- Job: carries a servo motor's front bearing and bolts the motor to a robot arm. 5,000 a year.
- Datum: mounting face; distances run rearwards. Angles run anticlockwise as seen from the rear, with 90° up.
- Arm: 120 mm square flange, spigot 110 h7, four M8 on a 145 circle, put in from behind with 16 mm washers, 17 kN each.
- Bearing 52 × 15, from 4 to 19 mm.
- Seal plate, 74 diameter: seats at 1.5 mm on a 56 × 1.8 O-ring; three M3 on a 68 circle at 90, 210 and 330°.
- Stator frame: joint at 15.5 mm, bore 108 H6, O-ring 105 × 1.5; a 3 mm dowel at radius 58.5, 44°.
- Four M5 tie bolts from the rear, 128 circle, at 33° and every 90°; their tips reach 1.5 mm.
- Winding from 15 mm on, between diameters 61 and 101; rotor from 22 mm.
- Loads: 768 N radial and 147 N rearward at the bearing; 7.1 N m.
- 40 °C, reducer grease in front, IP55.

At 5,000 a year a die casting in A380 forms flange, web, ribs and bearing boss in one piece. Fits, joint faces, grooves and threads are then machined. Spigot and bearing seat are turned from the same side, which keeps the bearing true to the arm.

The boss reaches 21 mm back inside the winding, and a lip of 46 mm bore behind the bearing takes the 147 N. The web under the seal plate is 4 mm thick. Six ribs stiffen it and stop at 13 mm, 2 mm short of the winding. Three of them widen into bosses, because an M3 thread 7 mm deep does not fit in the web.

The tie bolts screw into the bracket itself, with 14 mm of thread. Behind each M8 hole is a flat seat of 16.6 mm. Between the 10 mm hole and the washer's rim, 17 kN presses on 122 mm² with 139 MPa. Pockets cored from the rear lighten the sides.

The part in build123d (millimetres):

```python
"""Front bracket."""

from functools import cache
from math import cos, radians, sin, tan
from build123d import *

FLANGE, FLANGE_T, FLANGE_R = 120, 10, 4
SPIGOT_D, SPIGOT_H = 110, 3.5
MOUNT_PCD, MOUNT_D = 145, 10
WASHER_SEAT_D, MOAT, MOAT_RIM = 16.6, 2.5, 1.7  # behind each ear a flat seat for an M8 washer, ISO 7089, and a cored moat round it
HOLLOW, HOLLOW_R, EDGE_R = 41.5, 8, 3
FRAME_AT = 15.5
TIE_PCD, TIE_ANGLE = 128, 33
LOBE_END = 39
LOBE_SHORT = 28.5
REGISTER_D, REGISTER_ID, REGISTER_L = 108, 102, 5.5
GROOVE_D, GROOVE_W, GROOVE_FROM = 105.7, 2, 1.5  # for an O-ring 105 x 1.5
DOWEL_D = 3
DOWEL_R = 58.5
DOWEL_ANGLE = 44
DOWEL_PROUD, DOWEL_TIGHT, FRONT_DOWEL_L = 3.5, 0.02, 8
LEAD_IN = 0.5
STOCK = 0.5  # on the machined faces of castings
DRAFT = 1.5
CORE_DRAFT = 2
PITCH = {3: 0.5, 4: 0.7, 5: 0.8, 16: 1.5}
RECESS_D, PLATE_AT = 78, 1.5
PLATE_PCD = 68
PLATE_SCREWS = [90, 210, 330]
FACE_RING_D, FACE_CORD, FACE_GROOVE_W, FACE_GROOVE = 56, 1.8, 2.5, 1.4
FRONT_BEARING, FRONT_BEARING_AT = (25, 52, 15, 33.6), 4  # 6205
FRONT_LIP_D = 46
FRONT_BOSS_D = 58.6
FRONT_BOSS_END = 21
RIB_W, RIB_END, RIBS = 3, 13, 6


def polar(r, angle):
    return r * cos(radians(angle)), r * sin(radians(angle))


def turned(x, y, angle):
    c, s = polar(1, angle)
    return x * c - y * s, x * s + y * c


def slope(length, angle):
    return length * tan(radians(angle))


def level(z):
    return Plane.XY.offset(z)


def outline(points, plane=Plane.XY):
    """A polygon on the plane; a third number rounds that corner."""
    with BuildSketch(plane) as sketch:
        Polygon(*[p[:2] for p in points], align=None)
        for x, y, *radius in points:
            if radius and radius[0]:
                fillet(sketch.vertices().sort_by_distance((x, y, 0))[0], radius[0])
    return sketch.sketch


def half_section(points):
    """Points (radius, z) of a section that is revolved about Z."""
    return outline(points, Plane.XZ)


def turned_away(contour, side, end):
    """The section that the lathe takes off: all between a contour, the radius "side" and the level "end"."""
    return half_section([*contour, (side, contour[-1][1]), (side, end), (contour[0][0], end)])


def ring(inside, outside, z=0):
    with BuildSketch(level(z)) as sketch:
        Circle(outside / 2)
        Circle(inside / 2, mode=Mode.SUBTRACT)
    return sketch.sketch


def cross_plan(width, hollow, hollow_r, edge_r):
    """Corners of a square whose own corners are hollowed out."""
    corner = [(width / 2, hollow, edge_r), (hollow, hollow, hollow_r), (hollow, width / 2, edge_r)]
    return [(*turned(x, y, a), r) for a in (0, 90, 180, 270) for x, y, r in corner]


def bore(d, depth, sink=0):
    """A hole that goes from the origin toward -Z, its mouth chamfered by sink."""
    mouth = [(d / 2 + sink, 0), (d / 2, -sink)] if sink else [(d / 2, 0)]
    with BuildPart() as hole:
        revolve(half_section([(0, 0), *mouth, (d / 2, -depth), (0, -depth)]), Axis.Z)
    return hole.part


def tapped(d, depth):
    """A blind thread from the origin toward -Z, drilled three pitches deeper."""
    core, drilled = (d - PITCH[d]) / 2, depth + 3 * PITCH[d]
    with BuildPart() as hole:
        revolve(half_section([(0, 0), (d / 2, 0), (d / 2, -depth), (core, -depth), (core, -drilled), (0, -drilled - slope(core, 20))]), Axis.Z)
    return hole.part


def drilled(d, depth):
    """A chamfered blind hole from the origin toward -Z, which ends in the drill's point."""
    with BuildPart() as hole:
        revolve(half_section([(0, 0), *mouth(d, 0, -1, 0.3), (d / 2, -depth), (0, -depth - slope(d / 2, 31))]), Axis.Z)
    return hole.part


def core_pin(d, depth, taper=CORE_DRAFT):
    """A tapered cored hole from the origin toward -Z."""
    return Solid.make_cone(d / 2, d / 2 - slope(depth, taper), depth, Plane(origin=(0, 0, 0), z_dir=(0, 0, -1)))


def from_rear(places, z):
    return [Location((x, y, z)) for x, y in places]


def from_front(places, z):
    return [Location((x, y, z), (180, 0, 0)) for x, y in places]


BODY_PLAN = cross_plan(FLANGE, HOLLOW, HOLLOW_R, EDGE_R)
MOUNT_HOLES = [polar(MOUNT_PCD / 2, 45 + a) for a in range(0, 360, 90)]
TIE_HOLES = [polar(TIE_PCD / 2, TIE_ANGLE + a) for a in range(0, 360, 90)]
DOWEL = polar(DOWEL_R, DOWEL_ANGLE)
CORNER_CORES, CORNER_CORE_D = [polar(58.3, 38.5 + a) for a in range(0, 360, 90)], 4.4
PLATE_HOLES = [polar(PLATE_PCD / 2, a) for a in PLATE_SCREWS]
CLEAR_R = MOUNT_PCD / 2 + 12  # outside every corner


def register(z, play=0):
    """The contour of a register that rises from the joint face at z toward the rear."""
    r, end = (REGISTER_D - play) / 2, z + REGISTER_L
    return [(REGISTER_ID / 2 - 1, end), (r - LEAD_IN, end), (r, end - LEAD_IN), (r, z)]


def register_groove(z):
    r, start = REGISTER_D / 2, z + GROOVE_FROM
    return half_section([(GROOVE_D / 2, start), (r, start), (r, start + GROOVE_W), (GROOVE_D / 2, start + GROOVE_W)])


def mouth(d, z, way=1, size=LEAD_IN):
    """The lead-in of a bore that goes from the face at z toward the rear (way 1) or the front (-1)."""
    return [(d / 2 + size, z), (d / 2, z + way * size)]


def nose(d, z, way=1, size=LEAD_IN):
    """The lead-in of a shaft that begins at z and goes toward the rear (way 1) or the front (-1)."""
    return [(d / 2 - size, z), (d / 2, z + way * size)]


FRONT_SEAT_END = FRONT_BEARING_AT + FRONT_BEARING[2]
FRONT_SPIGOT = [*nose(SPIGOT_D, -SPIGOT_H), (SPIGOT_D / 2, 0)]
FRONT_BORE = [*mouth(RECESS_D, -SPIGOT_H), (RECESS_D / 2, PLATE_AT), *mouth(FRONT_BEARING[1], PLATE_AT), (FRONT_BEARING[1] / 2, FRONT_SEAT_END), (FRONT_LIP_D / 2 - 1, FRONT_SEAT_END)]
PLATE_THREAD = 7
DOWEL_SEAT = FRONT_DOWEL_L - DOWEL_PROUD + 1


@cache
def cast_front_bracket():
    """Flange, spigot, ribbed web and bearing boss; the die parts at the mounting face."""
    spigot, recess, seat, boss = SPIGOT_D / 2, RECESS_D / 2, FRONT_BEARING[1] / 2, FRONT_BOSS_D / 2
    inside, outside, end, web = REGISTER_ID / 2, REGISTER_D / 2, FRAME_AT + REGISTER_L + STOCK, PLATE_AT + 4
    with BuildPart() as casting:
        with BuildSketch(level(-STOCK)):
            RectangleRounded(FLANGE, FLANGE, FLANGE_R)
        extrude(amount=FLANGE_T + STOCK, taper=DRAFT)
        extrude(outline(BODY_PLAN, level(-STOCK)), FRAME_AT + 2 * STOCK, taper=DRAFT)
        Cylinder(inside + 1, 2 * end, mode=Mode.SUBTRACT)
        revolve(half_section([
            (spigot + 0.6, -STOCK), (spigot + 0.3, -SPIGOT_H), (recess - 0.3, -SPIGOT_H), (recess - 0.7, PLATE_AT - STOCK, 0.8),
            (seat - 0.25, PLATE_AT - STOCK), (seat - 0.85, FRONT_SEAT_END - STOCK, 0.8), (FRONT_LIP_D / 2, FRONT_SEAT_END - STOCK),
            (FRONT_LIP_D / 2 + 0.2, FRONT_BOSS_END), (boss, FRONT_BOSS_END, 1), (boss + 0.8, web, 1.5), (recess + 2, web, 2),
            (recess + 5, PLATE_AT, 1.5), (inside - 0.9, PLATE_AT, 1.5), (inside, end), (outside + 0.3, end), (outside + 0.6, FRAME_AT + STOCK)]), Axis.Z)
        # Ribs, three of them with a boss for the seal plate's screws
        with BuildSketch(level(PLATE_AT)):
            with PolarLocations((boss + inside + 1) / 2, RIBS, PLATE_SCREWS[0]):
                Rectangle(inside - boss + 3, RIB_W + 1)
            with PolarLocations(PLATE_PCD / 2 - 1.5, len(PLATE_SCREWS), PLATE_SCREWS[0]):
                RectangleRounded(12, 9, 3)
        extrude(amount=RIB_END - PLATE_AT, taper=3)
        with Locations(*from_rear(MOUNT_HOLES, FLANGE_T)):
            add(core_pin(MOUNT_D - 0.3, FLANGE_T + STOCK, 3), mode=Mode.SUBTRACT)
        # Cored pockets along each side
        with BuildPart(mode=Mode.PRIVATE) as pocket:
            with BuildSketch(level(FRAME_AT + STOCK)) as plan:
                Polygon((0, -LOBE_END), (FLANGE / 2 - 2, -LOBE_END), (FLANGE / 2 - 2, LOBE_SHORT + 1), (0, LOBE_SHORT + 1), align=None)
                Circle(outside + 1, mode=Mode.SUBTRACT)
                fillet(plan.vertices(), 1.5)
            extrude(amount=-FLANGE_T - 2)
            draft(pocket.faces().filter_by(Plane.XY, reverse=True), level(FRAME_AT + STOCK), -CORE_DRAFT)
        with PolarLocations(0, 4):
            add(pocket.part, mode=Mode.SUBTRACT)
        with Locations(*from_rear(CORNER_CORES, FRAME_AT + STOCK)):
            add(core_pin(CORNER_CORE_D, FRAME_AT - 2), mode=Mode.SUBTRACT)
        with BuildPart(mode=Mode.PRIVATE) as moat:
            rim = FLANGE / 2 - MOAT_RIM
            with BuildSketch(level(FLANGE_T)) as plan:
                add(outline([(HOLLOW, HOLLOW, HOLLOW_R), (rim, HOLLOW), (rim, rim, HOLLOW_R), (HOLLOW, rim)]))
                with Locations(MOUNT_HOLES[0]):
                    Circle(WASHER_SEAT_D / 2, mode=Mode.SUBTRACT)
                fillet([v for v in plan.vertices() if max(v.X, v.Y) > rim - 0.01], 0.8)
            extrude(amount=-MOAT)
            draft(moat.faces().filter_by(Plane.XY, reverse=True), level(FLANGE_T), -3)
        with PolarLocations(0, 4):
            add(moat.part, mode=Mode.SUBTRACT)
        with Locations(*from_rear(TIE_HOLES, FRAME_AT + STOCK)):
            add(core_pin(3.9, FRAME_AT - 2, 2.5), mode=Mode.SUBTRACT)
    return casting.part


with BuildPart() as bracket:
    add(cast_front_bracket())
    revolve(turned_away(FRONT_SPIGOT, CLEAR_R, -SPIGOT_H - 1), Axis.Z, mode=Mode.SUBTRACT)
    revolve(turned_away(FRONT_BORE, 0, -SPIGOT_H - 1), Axis.Z, mode=Mode.SUBTRACT)
    revolve(turned_away(register(FRAME_AT), CLEAR_R, FRAME_AT + REGISTER_L + 1), Axis.Z, mode=Mode.SUBTRACT)
    revolve(register_groove(FRAME_AT), Axis.Z, mode=Mode.SUBTRACT)
    groove_d = FACE_RING_D + FACE_CORD
    extrude(ring(groove_d - FACE_GROOVE_W, groove_d + FACE_GROOVE_W, PLATE_AT), FACE_GROOVE, mode=Mode.SUBTRACT)
    with Locations(*from_front(MOUNT_HOLES, 0)):
        add(bore(MOUNT_D, FLANGE_T, 0.3), mode=Mode.SUBTRACT)
    with Locations(*from_front(TIE_HOLES, 0)):
        add(bore(5, FRAME_AT, LEAD_IN), mode=Mode.SUBTRACT)
    with Locations(*from_front(PLATE_HOLES, PLATE_AT)):
        add(tapped(3, PLATE_THREAD), mode=Mode.SUBTRACT)
    with Locations((*DOWEL, FRAME_AT)):
        add(drilled(DOWEL_D - DOWEL_TIGHT, DOWEL_SEAT), mode=Mode.SUBTRACT)

result = bracket.part
```
